The battery door at the robot's rear lifts off completely. Until its latches are closed, something on its inner face must hang it on the doorway's sill. That is your part, 12 a year.

Zero is the sill's top edge at the hull's outer face. The wall is 10 mm thick and the doorway 300 mm wide, with 8 mm corner radii. The hull's floor lies 6 mm below the sill, and the battery's back stands 15.5 mm inward from zero. The door is a 10 mm aluminium plate of about 2.1 kg. It has 5.5 mm holes 14 mm above the sill, at 30 and 90 mm to each side of the middle.

While it hangs, the door must not drag on its rubber seal, which stands 0.6 mm proud. People fit it in gloves, often in the dark.

The door weighs only 21 N, so room and easy handling decide the shape. One bar, 200 mm long, rests on the sill and keeps the door from tilting sideways. It stays clear of the doorway's corners.

A lip hangs 5 mm down behind the wall, 1 mm above the floor. Its front face is 12 mm inward from the hull's outer face. Against a 10 mm wall, that gives 2 mm of play, so the door can hang clear of the 0.6 mm of seal until the latches draw it home. A 2 mm slope at the lip's tip guides it over the wall in the dark. Lifting the door 6 mm frees it.

The lip ends at 15 mm, which leaves 0.5 mm to the battery. That is tight, but a thinner lip would be easily bent.

The bar is milled from aluminium 6061-T6 and left bare. Four M5 threads go right through it, for screws from outside the door.

CAD program (build123d, mm):

```python
"""Door hook. Hangs the door on the doorway's sill, with play enough to stay off the seal until the latches draw it home.
y runs up, with the sill's top at y = 148; z runs inward from the hull's outer face"""

from build123d import *

def grid(xs, ys):
    return [(x, y) for x in xs for y in ys]


CENTRE = [(0, 0)]
HULL_LOW = 130
WALL = 10
BELLY_T = 12
BELLY = HULL_LOW + BELLY_T
DOORWAY = (-150, 150, BELLY + 6, 330)
DOOR_SCREWS = grid((-90, -30, 30, 90), (162,))
DOOR_PLAY = 2
ALONG_X = Plane.YZ


def outline(*points):
    """A polygon of (x, y) or (x, y, corner radius)."""
    if sum(a[0] * b[1] - a[1] * b[0] for a, b in zip(points, points[1:] + points[:1])) < 0:
        points = points[::-1]
    with BuildSketch() as sketch:
        Polygon(*[p[:2] for p in points], align=None)
        for x, y, radius in (p for p in points if len(p) == 3 and p[2]):
            fillet(sketch.vertices().sort_by_distance((x, y, 0))[0], radius)
    return sketch.sketch


def discs(d, points=CENTRE):
    with BuildSketch() as sketch:
        with Locations(*points):
            Circle(d / 2)
    return sketch.sketch


def pad(sketch, z0, z1, on=Plane.XY, mode=Mode.ADD):
    extrude(on.offset(min(z0, z1)) * sketch, abs(z1 - z0), dir=on.z_dir, mode=mode)


def pocket(sketch, z0, z1, on=Plane.XY):
    pad(sketch, z0, z1, on, Mode.SUBTRACT)


def holes(points, d, z0, z1, on=Plane.XY):
    pocket(discs(d, points), z0, z1, on)


sill, slack, back = DOORWAY[2], WALL + DOOR_PLAY, WALL + 5
with BuildPart() as bar:
    pad(outline((sill + 22, 0), (sill, 0), (sill, slack), (sill - 3, slack), (sill - 5, slack + 2), (sill - 5, back), (sill + 22, back)), -100, 100, ALONG_X)
    holes(DOOR_SCREWS, 5, 0, back)

result = bar.part
```
